- Centres the outer end of a roller brush on its shaft and keeps the brush from sliding off.
- Datum: the end face of the brush's core, a plastic tube 62 mm outside and 44 mm inside.
- The shaft is a 17 mm aluminium hexagon that ends 40 mm inside the core. An M8 stud stands 22 mm out of it, with a washer and a 9.2 mm high lock nut.
- The nut must pull against the shaft's end, never against the core, which keeps a little end play.
- Torque is taken elsewhere. Radial load: about 50 N at 250 rpm, either way round.
- The nut and stud should lie below the end face, within reach of a socket spanner.
- Constant wash water. 600 a year; brushes are changed on site.

The nut's pull has to end at the shaft, so the hub is a deep cup with a web. A Ø20 pocket, 5 mm deep, slips over the hexagon's 19.6 mm corners and centres the hub. Behind it an 8 mm web with a Ø9 hole lies between shaft end and washer, in plain compression. At 2 kN the washer presses with 2,000 / 123 = 16 MPa, which acetal bears. That pull takes only 0.2 × 8 mm × 2 kN = 3.2 N m on the nut, on top of what its locking insert needs to turn. The 16 N m usual for a stainless M8 would give 10 kN and 81 MPa, over acetal's yield of some 65 MPa, and crush the web. So the instructions for changing a brush must give 3 N m above the nut's running torque.

From there a Ø36 pocket runs out to the end. It takes a socket spanner and leaves the stud 18 mm below the core's end face.

The spigot is Ø43.8, an easy fit in the 44 mm core, and 45 mm long. The flange, Ø62 × 4 mm, matches the core's outside. It stops the core without squeezing it.

Acetal doesn't corrode onto the aluminium shaft, so the hub still comes off after a season in water. It is turned from rod and parted off.

The model, in FreeCAD:

```python
"""End hub. z = 0 is the spigot's inner end and z points out of the brush; the core's end face, the brief's datum, lies at z = 45."""

import FreeCAD as App
import Part
from FreeCAD import Vector

LEAD_IN = 0.5
BRUSH_L = 1450
CORE_D = 62
CORE_BORE = 44
HUB_FLANGE = 4
END_HUB_IN = 45
SHAFT_L = 1370

outside = [(CORE_BORE - 0.2, END_HUB_IN), (CORE_D, END_HUB_IN + HUB_FLANGE)]
inside = [(20, END_HUB_IN - (BRUSH_L - SHAFT_L) / 2), (9, 13), (36, END_HUB_IN + HUB_FLANGE)]  # its nut draws it onto the shaft's end


def contour(steps, sign):
    """The (r, z) corners of a row of steps, with a lead-in at both ends and on each high shoulder that faces an end. sign: 1 outside, -1 inside."""
    points, start = [], 0
    sizes = [sign * d / 2 for d, _ in steps]
    for k, (d, end) in enumerate(steps):
        r, lead = d / 2, min(LEAD_IN, (end - start) / 4)
        first = k == 0 or sizes[k] - sizes[k - 1] >= 1.9 and sizes[k] > max(sizes[:k])
        last = k == len(steps) - 1 or sizes[k] - sizes[k + 1] >= 1.9 and sizes[k] > max(sizes[k + 1:])
        points += [(r - sign * lead, start), (r, start + lead)] if first else [(r, start)]
        points += [(r, end - lead), (r - sign * lead, end)] if last else [(r, end)]
        start = end
    return points


def half_section(points):
    corners = [Vector(r, 0, z) for r, z in points]
    return Part.Face(Part.makePolygon(corners + corners[:1]))


section = half_section(contour(outside, 1) + contour(inside, -1)[::-1])
result = section.revolve(Vector(0, 0, 0), Vector(0, 0, 1), 360)
Part.show(result)
```
